This part closes the top of an outdoor electrics cabinet on a survey robot and carries two antennas.

- The cabinet's back and sides are one aluminium shell with 2 mm walls, 500 wide and 260 deep outside. At the open front its sides turn inward as lips, which leave 456 mm between them.
- The door seals on a foam strip that runs right round the front. Along the top, the door's rim presses into it 4 to 6 mm below the upper edge, so the foam needs a flat seat there.
- Two antennas with M16 studs seal on the outer surface with O-rings. Seen from the door, one is 167 from the back and 120 left of the middle; the other is 105 from the back and 160 right of the middle.
- Rain falls on it directly, and no water may enter.
- Ten cabinets a year.

Rain decides the joint: I weld the roof into the shell all round, so it has no screws or seals to age. The material is 2 mm 5052 sheet, like the shell's walls, which bends and welds well and heats evenly with them.

The plate drops inside the shell with 0.1 mm of room at its edges. At the front it bends once into a 22 mm lip that completes the door's sealing face. The bend's outer radius is 4 mm, so the lip is flat from 4 mm below the edge, just where the door's rim presses. The lip is 455.4 mm long and fits between the side lips with 0.3 mm at each end, which the weld fills. The foam crosses both of these welds, so they are ground flush with the lip's face before it is glued on.

Two 16.5 mm holes take the antennas' studs. Laser cutting leaves the sheet round them flat, as the O-rings need.

The model, in CadQuery:

```python
"""Cabinet roof."""

import cadquery as cq

CAB_X = 245
CAB_D = 260
CAB_W = 500
CAB_T = 2
CAB_LIP = 22
PUCK_AT, WHIP_AT = (412, -120), (350, 160)


def cabinet_end():
    """Floor or roof: a plate inside the shell, with a lip for the door's gasket. The seam runs all round, and fills the lip's reliefs."""
    inner, root, lip = CAB_W / 2 - CAB_T - 0.1, CAB_D - 3 * CAB_T, CAB_W / 2 - CAB_LIP - 0.3
    plate = (
        cq.Workplane("XY")
        .center(CAB_D / 2, 0)
        .rect(CAB_D - 2 * (CAB_T + 0.1), 2 * inner)
        .extrude(CAB_T)
        .edges("|Z")
        .fillet(CAB_T)
    )
    relief = (
        cq.Workplane("XY")
        .center((root + CAB_D) / 2, 0)
        .rect(CAB_D - root, 2 * (lip + CAB_T))
        .extrude(CAB_T)
    )
    bend = 2 * CAB_T  # outer radius
    bent_lip = (
        cq.Workplane("XZ")
        .moveTo(root, 0)
        .lineTo(CAB_D - bend, 0)
        .tangentArcPoint((CAB_D, bend), relative=False)
        .lineTo(CAB_D, CAB_LIP)
        .lineTo(CAB_D - CAB_T, CAB_LIP)
        .lineTo(CAB_D - CAB_T, bend)
        .tangentArcPoint((CAB_D - bend, CAB_T), relative=False)
        .lineTo(root, CAB_T)
        .close()
        .extrude(lip, both=True)
    )
    return plate.cut(relief).union(bent_lip)


def make_cabinet_roof():
    """It lies upside down, lip up: z = 0 is its outer face, x = 0 the cabinet's back, and +y the left as seen from the door."""
    flipped = [(x - CAB_X, -y) for x, y in (PUCK_AT, WHIP_AT)]
    holes = cq.Workplane("XY").pushPoints(flipped).circle(16.5 / 2).extrude(CAB_T)
    return cabinet_end().cut(holes)


result = make_cabinet_roof()
```
